- Rear half of the right leg of a robot figure on a ride-on toy; faceted armour that hides a steel upright.
- Datum: x outward from the toy's centre plane, y rearward from the seam with the front half, z up from the floor.
- Front half: four 7.5 mm posts with 3.4 mm holes, ending at x/y/z 190/-12/117, 54/-12/117, 160/-14/265 and 142/-42/462.
- Upright: 22 mm square, centred at x 95, y 20, with 3.3 mm holes in its rear face at z 280 and 470. Below z 158 it curves rearward at 66 mm radius, to run level at z 92. A 3 mm cable enters beside it at x 75.
- Base below at z 97.7; hip above at z 546.3.
- Behind: deck edge at y 89 up to z 122; rider's toes at y 160. A wheel pod fills x over 144 behind a front edge that slopes from y 91, z 170 to y 212, z 326.
- Carries no weight; takes kicks.
- 20,000 a year.

Because the upright carries the load, this is a thin cover that has to survive shoes and cartons. I mould it in PP, which dents rather than cracks, with 2.2 mm walls. It draws straight back from the seam, so the armour's facets get at least 1° of draft and no slide is needed.

Four deep wells run forward to the front half's posts. Their rims centre on the posts, and the screw heads sit far down, out of sight from the front. Two more wells end on the upright's rear face and fix the leg to the steel at z 280 and 470.

The lower edge has a notch from x 67 to 109, where the upright curves out toward the deck and the cable comes in. A second notch at the top lets both pass into the hip.

The calf bulges rearward, inboard of the pod and short of the rider's toes. Four low ribs cross it, and four louvres mark each side of the shin.

The part in build123d (millimetres):

```python
"""Right leg back.

It is drawn with x outward, then mirrored to the right side, where outward is -x. The seam lies at y = -390, so y here is the brief's y less 390.
"""

import math
from functools import cache
from itertools import combinations
from build123d import *

FORWARD = (0, -1, 0)
BACK = (0, 1, 0)
LEFT = (1, 0, 0)
WALL = 2.2  # armour shells
DRAFT = 1  # degrees on walls
CORE_DRAFT = 0.6  # degrees on bosses, wells and ribs
GAP = 0.3  # between neighbouring mouldings
BIG = (4.2, 16, 8, 3.5, 3.3, 4.6, 2.5)
TUBE = 22
TUBE_X = 95
TUBE_Y = -370
LOOM_X = 75
SEAM_Y = -390
ANKLE_Z, HIP_Z = 98, 546
LEG_TIERS = {
    "ankle": [(ANKLE_Z, 24, 222, -453, -303, 56, 38), (130, 24, 222, -453, -303, 56, 38), (148, 38, 208, -440, -316, 50, 34)],
    "shin": [(125, 62, 182, -440, -314, 30, 33), (312, 58, 184, -449, -296, 30, 33), (364, 88, 148, -417, -310, 4, 4.4)],
    "calf": [(150, 88, 138, -380, -285, 10, 10), (185, 80, 143, -380, -258, 14, 14), (238, 80, 143, -380, -254, 14, 14), (262, 88, 138, -380, -285, 10, 10)],
    "knee": [(330, 66, 160, -436, -326, 18, 18), (425, 66, 160, -436, -326, 18, 18)],
    "thigh": [(388, 72, 140, -438, -352, 10, 10), (412, 61, 150, -458, -340, 14, 14), (488, 61, 150, -458, -340, 14, 14), (522, 70, 140, -420, -348, 10, 10)],
    "hamstring": [(412, 78, 156, -400, -338, 12, 12), (432, 66, 168, -400, -321, 16, 16), (510, 66, 168, -400, -321, 16, 16), (534, 80, 150, -400, -342, 12, 12)],
    "hip neck": [(490, 64, 127, -412, -346, 8, 8), (HIP_Z, 64, 127, -412, -346, 8, 8)],
}
LEG_PLATES = {
    "keel": [(90, -430, 312), (148, -430, 312), (104, -453, 312), (134, -453, 312), (105, -468, 294), (133, -468, 294), (105, -472, 190), (133, -472, 190), (90, -430, 172), (148, -430, 172), (105, -452, 172), (133, -452, 172)],
    "knee guard": [(90, -430, 345), (148, -430, 345), (94, -452, 334), (144, -452, 334), (106, -464, 314), (132, -464, 314), (100, -430, 300), (138, -430, 300)],
    "knee cap": [(90, -440, 424), (146, -440, 424), (98, -466, 422), (138, -466, 422), (99, -476, 411), (137, -476, 411), (99, -478, 360), (137, -478, 360), (104, -456, 338), (132, -456, 338), (88, -436, 352), (148, -436, 352)],
    "thigh plate": [(124, -467, 501), (155, -467, 501), (183, -430, 511), (183, -376, 513), (124, -442, 536), (146, -442, 536), (149, -418, 542), (149, -378, 542), (124, -378, 542),
                    (124, -467, 425), (155, -467, 425), (183, -430, 404), (183, -376, 408), (124, -446, 394), (152, -446, 394), (160, -378, 394), (124, -378, 394)],
    "thigh stud": [(x, y, z) for y in (-414, -384) for x, z in ((177, 521), (163, 534))] + [(178, -422, 511), (158, -419, 528)],
    "upper flank": [(x, y, z) for x in (170, 186) for y, z in ((-403, 505), (-403, 470), (-380, 505), (-380, 470))],
    "lower flank": [(x, y, z) for x in (170, 186.5) for y, z in ((-403, 482), (-413, 470), (-413, 420), (-380, 482), (-380, 420))],
    "outer knee pin": [(x, y, z) for x, y in ((146, -447), (156, -444)) for z in (340, 366)],
    "inner knee pin": [(x, y, z) for x, y in ((90, -447), (80, -444)) for z in (340, 366)],
    "louvre pad": [(170, -400, 334), (191, -395, 320), (191, -356, 320), (170, -348, 334), (170, -400, 205), (189, -395, 228), (189, -356, 228), (170, -348, 205)],
    "inner pad": [(72, -400, 318), (52, -395, 304), (52, -356, 304), (72, -348, 318), (72, -400, 215), (54, -395, 232), (54, -356, 232), (72, -348, 215)],
}
LOUVRES_Z, LOUVRE = (262, 274, 286, 298), 3  # ribs on the shin's sides
CALF_RIBS_Z = (188, 200, 212, 224)
LEG_JOINTS = [(190, -402, 117), (54, -402, 117), (160, -404, 265), (142, -432, 462)]
LEG_TUBE_Z = (280, 470)  # screws into the upright


def dot(a, b):
    return a[0] * b[0] + a[1] * b[1] + a[2] * b[2]


def cross(a, b):
    return (a[1] * b[2] - a[2] * b[1], a[2] * b[0] - a[0] * b[2], a[0] * b[1] - a[1] * b[0])


def step(a, b, k=1.0):
    return (a[0] + k * b[0], a[1] + k * b[1], a[2] + k * b[2])


def unit(a):
    return step((0, 0, 0), a, 1 / math.sqrt(dot(a, a)))


def tiers(*rows):
    """Corners of chamfered rectangles, one a row: z, x0, x1, y0, y1, and the chamfer along x and y."""
    return [c for z, x0, x1, y0, y1, cx, cy in rows for x, i in ((x0, cx), (x1, -cx)) for y, j in ((y0, cy), (y1, -cy)) for c in ((x + i, y, z), (x, y + j, z))]


@cache
def bounds(points):
    """The planes (normal, distance) that bound the points."""
    found = {}
    for a, b, c in combinations(points, 3):
        normal = cross(step(b, a, -1), step(c, a, -1))
        if dot(normal, normal) < 1e-6:
            continue
        normal = unit(normal)
        level, way = dot(normal, a), 0
        for p in points:
            off = dot(normal, p) - level
            if off * way > 1e-5:
                break
            if not way and abs(off) > 1e-5:
                way = -math.copysign(1, off)
        else:
            normal = step((0, 0, 0), normal, way)
            found[tuple(round(v, 4) + 0 for v in normal)] = (normal, level * way)
    return list(found.values())


def bounded(planes):
    """The convex solid behind all the planes."""
    faces = []
    for normal, level in planes:
        u = unit(cross(normal, (0.3, 0.5, 0.8)))
        rim = [step(step(step((0, 0, 0), normal, level), u, 4000 * i), cross(normal, u), 4000 * j) for i, j in ((1, 0), (0, 1), (-1, 0), (0, -1))]
        for other, limit in planes:
            off, kept = [dot(other, p) - limit for p in rim], []
            for p, q, a, b in zip(rim, rim[1:] + rim[:1], off, off[1:] + off[:1]):
                if a <= 1e-8:
                    kept.append(p)
                if min(a, b) < -1e-8 and max(a, b) > 1e-8:
                    kept.append(step(p, step(q, p, -1), a / (a - b)))
            rim = kept
        rim = [p for p, q in zip(rim, rim[1:] + rim[:1]) if math.dist(p, q) > 1e-5]
        if len(rim) > 2:
            faces.append(Face(Wire.make_polygon(rim)))
    return Solid(Shell(faces)).fix()


def block(corners, parting, wall=0.0, past=None, draft=DRAFT, pull=None):
    """A facetted block of armour through the corners, drawn down to the parting plane with draft.
    With a wall it is the room inside, which runs past the parting; a negative wall makes it larger."""
    up, origin = tuple(parting.z_dir), tuple(parting.origin)
    pull, floor = pull or up, dot(up, origin)
    feet = [step(c, pull, (floor - dot(up, c)) / dot(up, pull)) for c in corners]
    points = {tuple(round(v, 7) for v in p) for p in feet + [c for c in corners if dot(up, c) > floor]}
    planes, lean = [(step((0, 0, 0), up, -1), (float(bool(wall)) if past is None else past) - floor)], math.radians(draft)
    for normal, level in bounds(tuple(sorted(points))):
        if dot(normal, up) < -0.9999:
            continue
        if dot(normal, pull) < math.sin(lean):
            foot = max(feet, key=lambda p: dot(normal, p))
            normal = step(step((0, 0, 0), pull, math.sin(lean)), unit(step(normal, pull, -dot(normal, pull))), math.cos(lean))
            level = dot(normal, foot)
        planes.append((normal, level - wall))
    return bounded(planes)


def fused(solids):
    first, *rest = solids
    return first.fuse(*rest) if rest else first


def armour(blocks, parting, wall=0.0, **how):
    """The blocks that stand on one parting plane, as one body."""
    reach = lambda corners: max(parting.to_local_coords(Vector(c)).Z for c in corners)
    return fused([block(corners, parting, wall, **how) for corners in blocks if reach(corners) > wall + 0.5])


def across(y, way):
    return Plane(origin=(0, y, 0), x_dir=LEFT, z_dir=way)


def prism(outline, axis, start, end):
    """An outline drawn along "x" (its points are y, z), "y" (x, z) or "z" (x, y)."""
    k = "xyz".index(axis)
    face = Face(Wire.make_polygon([(*p[:k], start, *p[k:]) for p in outline]))
    return Solid.extrude(face, [(end - start) * (i == k) for i in range(3)])


def oblong(u0, u1, v0, v1):
    return [(u0, v0), (u1, v0), (u1, v1), (u0, v1)]


def raised(skin, pull, height, *outlines):
    """Panels that stand proud of a skin and follow it, within the given prisms."""
    lifted = skin.translate(Vector(pull) * height)
    return [s for o in outlines for s in (lifted & o).solids()]


def rod(at, way, d, start, end, draft=0.0):
    """A round pin along way from start to end, d across at its start and growing with the draft."""
    way = Vector(way).normalized()
    plane = Plane(origin=Vector(at) + way * start, z_dir=way * math.copysign(1, end - start))
    if not draft:
        return Solid.make_cylinder(d / 2, abs(end - start), plane)
    return Solid.make_cone(d / 2, d / 2 + abs(end - start) * math.tan(math.radians(draft)), abs(end - start), plane)


def well(at, way, screw=BIG, length=130, spigot=False):
    """The sunk seat of a screw driven along way, with a rim that centres on the front half's post if spigot."""
    return rod(at, way, screw[2] + 4.4, 1.5 * spigot, -length, CORE_DRAFT)


def well_bore(at, way, screw=BIG, length=130, spigot=False):
    bore = [rod(at, way, screw[2] + 1, -screw[6], -length - 5, CORE_DRAFT), rod(at, way, screw[5], 1, -screw[6] - 1)]
    return fused(bore + [rod(at, way, screw[4] + screw[0] + GAP, 0, 2, 10)] * spigot)


def within(solids, body):
    return [s for solid in solids for s in (solid & body).solids()]


BACK_SEAM = across(SEAM_Y, BACK)
LEG_BLOCKS = [tiers(*rows) for rows in LEG_TIERS.values()] + list(LEG_PLATES.values())


def tube_seats(x, heights):
    return [(x, TUBE_Y + TUBE / 2, z) for z in heights]


def tube_way(x0, x1, z0, z1, end):
    """A notch from the seam for the upright and the loom."""
    return block([(x, end, z) for x in (x0, x1) for z in (z0, z1)], BACK_SEAM, past=2)


@cache
def leg_back():
    skin, seats = armour(LEG_BLOCKS, BACK_SEAM), tube_seats(TUBE_X, LEG_TUBE_Z)
    wells = [well(at, FORWARD, spigot=True) for at in LEG_JOINTS] + [well(at, FORWARD) for at in seats]
    with BuildPart() as shell:
        add(skin)
        add([block([(x, -362, z + h) for x in (x0, x1) for h in (0, LOUVRE)], BACK_SEAM, draft=CORE_DRAFT) for z in LOUVRES_Z for x0, x1 in ((186, 193), (50.5, 57))])
        add(raised(skin, BACK, 1.8, *(prism(oblong(84, 139, z, z + 5), "y", -275, -240) for z in CALF_RIBS_Z)))
        add(armour(LEG_BLOCKS, BACK_SEAM, WALL), mode=Mode.SUBTRACT)
        add(within(wells, armour(LEG_BLOCKS, BACK_SEAM, WALL / 2, past=50)))
        add([well_bore(at, FORWARD, spigot=True) for at in LEG_JOINTS] + [well_bore(at, FORWARD) for at in seats], mode=Mode.SUBTRACT)
        add(tube_way(LOOM_X - 6, TUBE_X + TUBE / 2 + 1, HIP_Z - 6, HIP_Z + 6, TUBE_Y + TUBE / 2 + GAP), mode=Mode.SUBTRACT)
        add(tube_way(LOOM_X - 8, TUBE_X + TUBE / 2 + 3, ANKLE_Z - 6, ANKLE_Z + 13, -296), mode=Mode.SUBTRACT)
    return shell.part


part = leg_back()
side = -1

result = part if side > 0 else part.mirror(Plane.YZ)
```
